The emergency stop on a robot's roof needs a yellow ground that people see from a distance. This part gives it.

- It lies on a flat metal tab and is clamped under the button's collar, 29.5 mm across. The button's neck is 22 mm.
- The button's red head is 40 mm across and stands above the roof.
- The roof has a 60 mm hole, concentric with the button. Its underside lies 2 mm above this part's top.
- A foam ring, glued on top, seals that gap. It is 62 mm inside and 76 mm outside.
- Room under the roof: 44 mm from the button's axis.
- A hand may strike the button with 200 N.
- Wiped daily. 300 a year.

Colour is the function here, so I choose sheet that is yellow right through: a scratch doesn't show, and there is no paint to wear off. It is a disc, laser-cut from 1.5 mm ABS.

The 76 mm diameter matches the foam ring and runs 8 mm under the roof all round, so its edge is never seen. Through the 60 mm hole a yellow band 10 mm wide shows round the red head.

The 22.3 mm hole fits the button's neck, which centres the disc. It needs no fastener of its own, as the button clamps it.

A 200 N blow reaches it through the collar. Over the ring between 22.3 and 29.5 mm, 293 mm², that is 0.7 MPa, which ABS bears easily.

The model, in FreeCAD:

```python
"""Stop plate. ."""

import FreeCAD as App
import Part
from FreeCAD import Vector

STOP_HOLE = 22.3
STOP_PLATE = (76, 1.5)

outside = STOP_PLATE[0]
bore = STOP_HOLE
long = STOP_PLATE[1]

ring = Part.makeCylinder(outside / 2, long).cut(Part.makeCylinder(bore / 2, long))

result = ring
Part.show(result)
```
